Choose the motor that moves an autosampler's arm sideways; one in each machine, 150 a year.

- The arm weighs about 2 kg and moves at 150 mm/s. A toothed belt runs on a pulley that gives 40 mm a turn and has a 5 mm bore.
- The belt needs a pull of 10 N at most, drag included. Allow 20 N in steady running and 40 N at a start, since lost steps go unnoticed.
- Positions are counted from a home switch; there is no feedback.
- Supply is 24 V, from a driver good for 1.5 A.
- The motor hangs under a 2.5 mm plate with a 22.2 mm opening and four 3.4 mm holes on a 31 mm square. The shaft points up.
- Below the plate 41 mm is free, then comes another motor's mount.

Counting steps from home without feedback calls for a stepper, and the plate's 31 mm hole square is that of the NEMA 17 size. It is bought; making one for 150 machines would gain nothing.

The belt works at 40 / 2π = 6.37 mm, so 40 N at a start is 0.25 N m, and 20 N in running is 0.13 N m at 225 rpm. A motor with 0.42 N m of holding torque covers both, at 1.2 A, inside the driver's limit.

Its case is 42.3 mm square and 40 mm long, which leaves 1 mm below. A 48 mm case would hit the neighbour. The 22 mm pilot stands 2 mm proud and centres in the plate's opening, so the screws only clamp. The four M3 threads are 4.5 mm deep. The plug socket is on one side, near the rear end, where the lead can reach it under the plate.

The model, in CadQuery:

```python
"""X motor. A stepper's case, its flange on z = 0 and its plug toward -y."""

import cadquery as cq

NEMA17 = dict(side=42.3, pitch=31, screw=3, deep=4.5, pilot=22, corner=4.5)

frame = NEMA17
length = 40
shaft_d = 5

half = frame["side"] / 2

case = (
    cq.Workplane("XY")
    .rect(2 * half, 2 * half)
    .extrude(-length)
    .edges("|Z")
    .chamfer(frame["corner"])
)
case = case.union(cq.Workplane("XY").circle(frame["pilot"] / 2).extrude(2))
case = (
    case.copyWorkplane(cq.Workplane("XY", origin=(0, 0, 2)))
    .pushPoints([(0, 0)])
    .hole(shaft_d + 0.2, length - 2)
)
case = (
    case.copyWorkplane(cq.Workplane("XY"))
    .rarray(frame["pitch"], frame["pitch"], 2, 2)
    .hole(frame["screw"], frame["deep"])
)
case = case.union(
    cq.Workplane("XY", origin=(0, -half - 1.5, 4 - length)).box(10, 3, 6)
)  # keyed socket

result = case
```
